- Insulating body of a solar module's plus plug: 1500 V DC, IP68 when mated, −40 to 85 °C outdoors, 30 years.
- Datum: mating plane; forward is into the neighbour.
- Forward, standard face: barrel 8.0 × 22.5 mm, step 9.2 × 4.5 mm. An O-ring, 7.5 × 1.2 mm, seals in the neighbour's 9.7 mm mouth.
- The neighbour's sleeve is 12 mm across. Two opposite bridges beside it, 8.3 mm from the axis, have passages 5.9 mm wide and end 9.85 mm forward, undercut 12°. Lock behind them; release only by tool.
- Contact: 5.9 mm across, mouth 7 mm inside the barrel's tip, 4 mm pin.
- Rearward: retainer, 9.0 mm band at 14.5 to 17.5 mm, 9.8 mm flange behind; cable seal, 10.55 mm free, at 19 to 24.6 mm; clamping ring at 26 mm.
- Nut: 19 mm long, with 10 mm of M14 × 1.5 thread, stopping at 16 mm, with 16 ratchet notches 0.55 mm deep.
- Room: 21 mm between glass and module back.
- 1,000,000 a year.

One moulding must insulate, seal at both ends and lock, so I use flame-retardant PA6, which is tough enough for spring arms. The mould opens across the arms' width. Its halves then form barbs, O-ring groove and outside thread without slides, and a core from each end forms the bore.

The groove is 8.0 mm across and 1.6 mm wide, which squeezes the ring by about a quarter. The barrel wall is only some 0.8 mm there, because the standard barrel and the contact leave no more.

Two arms, 14 mm long, thin from 1.7 mm at the root to 1.3 mm. Their barbs reach 9.0 mm from the axis, so they bend in 0.7 mm to pass the bridges: 1.5 × 1.7 × 0.7 / 10² = 1.8% strain. The barbs are undercut by 12° too, so a pull draws them outward, further behind the bridges. Webs 1.5 mm thick brace the flange behind the arms.

The retainer's bore is 0.08 mm tight. Two 0.45 mm pawls on the rear shoulder catch the nut's notches. They run in onto the thread: if they started 0.2 mm outside it, the steel in that gap would catch behind them when the mould opens. Their far edges lie 2.3 mm to the side of the axis, where the thread's surface is only √(7² − 2.3²) = 6.61 mm out, so they start at 6.6 mm; the nut's notches leave room for that.

The model, in build123d:

```python
"""Socket housing. PV female: barrel, O-ring step and two latch arms, with pointed tips and undercut barbs."""

from math import radians, tan
from build123d import *

PLAY = 0.2
PLUG_D = 18.8
BARREL_D, BARREL_L, STEP_D, STEP_L = 8, 22.5, 9.2, 4.5  # PV female, 4 mm locking type
SLEEVE_D = 12
PIN_D = 4
GLAND_D = 8
GLAND_W = 1.6
ARM_X, ARM_ROOT, ARM_T, ARM_W, ARM_L, ARM_TIP = 8.2, 1.7, 1.3, 5.5, 14, 3.5  # x of the arms' backs
LATCH, LATCH_BARB, UNDERCUT, GUSSET = 10, 0.8, 12, 0.4
PLUG_WALL = 2
THREAD_D = 14
SOCKET_SEAT = -PLUG_WALL
NUT_AT = 14
THREAD_L = 10
WEB_T = 1.5
PAWL_Y = -0.5
PAWL_L = 1.8
PAWL_W = 2.4
PAWL_H = 0.45
SEAL_D = 10
CLIP_D = 9
CLIP_TIGHT = 0.08
CLIP_SEAT = -15.5
CLIP_BAND = -12.5
SOCKET_LIP = 7
SOCKET_D = 5.9
SOCKET_L = BARREL_L - SOCKET_LIP - SOCKET_SEAT
LEAN = 0.1  # step of draft and play in small mouldings
HIGH = (Align.CENTER, Align.CENTER, Align.MAX)


def turned(profile):
    """A solid of revolution from (diameter, z) points."""
    with BuildPart() as part:
        with BuildSketch(Plane.XZ):
            Polygon(*[(d / 2, z) for d, z in profile], align=None)
        revolve(axis=Axis.Z)
    return part.part


def housing_rear(seat):
    """The cable end: the outside from the rear flange back, and the bore from the end forward to the seat, where it narrows for the contact."""
    stop, end, bore = seat - NUT_AT, seat - NUT_AT - THREAD_L, CLIP_D - CLIP_TIGHT
    outside = [(SLEEVE_D, stop + PLUG_WALL), (PLUG_D, stop + PLUG_WALL - LEAN), (PLUG_D, stop), (THREAD_D, stop),
               (THREAD_D, end)]
    inside = [(SEAL_D + 2 * LEAN, end), (SEAL_D, seat + CLIP_SEAT), (bore, seat + CLIP_SEAT),
              (bore, seat + CLIP_BAND), (bore - 3 * LEAN, seat)]
    return outside, inside


def socket_bore():
    front = SOCKET_SEAT + SOCKET_L
    return housing_rear(SOCKET_SEAT)[1] + [(SOCKET_D + 5 * LEAN, SOCKET_SEAT), (SOCKET_D + 2 * LEAN, front),
                                           (PIN_D + 3 * LEAN, front), (PIN_D + 7 * LEAN, BARREL_L)]


def ratchet(count, turn=0, play=0):
    """Saw teeth where the nut meets its flange: they let it tighten, and stop it coming undone."""
    root = THREAD_D / 2 - 2 * PLAY - 5 * play  # within the thread, so that no mould steel is caught behind a pawl
    with BuildPart() as part:
        with BuildSketch(*[Plane.YZ.rotated((0, 0, turn + n * 360 / count)).offset(root) for n in range(count)]):
            Polygon((PAWL_Y - PAWL_L, -NUT_AT), (PAWL_Y, -NUT_AT - PAWL_H - play), (PAWL_Y, -NUT_AT), align=None)
        extrude(amount=PAWL_W + 12 * play)
    return part.part


near, far = (STEP_L - GLAND_W) / 2, (STEP_L + GLAND_W) / 2
body = turned([(BARREL_D - 1, BARREL_L), (BARREL_D - LEAN, BARREL_L - 0.5), (BARREL_D, STEP_L), (STEP_D, STEP_L), (STEP_D, far),
               (GLAND_D, far), (GLAND_D, near), (STEP_D, near), (STEP_D, 0), (PLUG_D, 0), (PLUG_D, LEAN - PLUG_WALL),
               (SLEEVE_D, -PLUG_WALL), *housing_rear(SOCKET_SEAT)[0], *socket_bore()])
pawls = Pos(0, 0, SOCKET_SEAT) * ratchet(2, 90)
root, barb, crest = ARM_X - ARM_ROOT, ARM_X + LATCH_BARB, LATCH + 1
with BuildPart() as part:
    with BuildSketch(Plane.XZ):
        Polygon((root - 2 * GUSSET, -GUSSET), (ARM_X, -GUSSET), (ARM_X, LATCH + LATCH_BARB * tan(radians(UNDERCUT))),
                (barb, LATCH), (barb, crest), (ARM_X - PLAY, ARM_L), (ARM_X - ARM_T + GUSSET, ARM_L), (ARM_X - ARM_T, crest),
                (root, GUSSET), align=None)
        mirror(about=Plane.YZ)
    extrude(amount=ARM_W / 2, both=True)
    with BuildSketch(Plane.YZ):
        Polygon((ARM_W / 2, crest), (ARM_W / 2, ARM_L), (ARM_TIP / 2, ARM_L), align=None)
        mirror(about=Plane.YZ)
    extrude(amount=PLUG_D / 2, both=True, mode=Mode.SUBTRACT)
    add([body, pawls])
    with Locations((0, 0, -PLUG_WALL / 2)), GridLocations(PLUG_D / 2 + SLEEVE_D / 2 - 1, 0, 2, 1):
        Box((PLUG_D - SLEEVE_D) / 2, WEB_T, NUT_AT, align=HIGH)

result = part.part
```
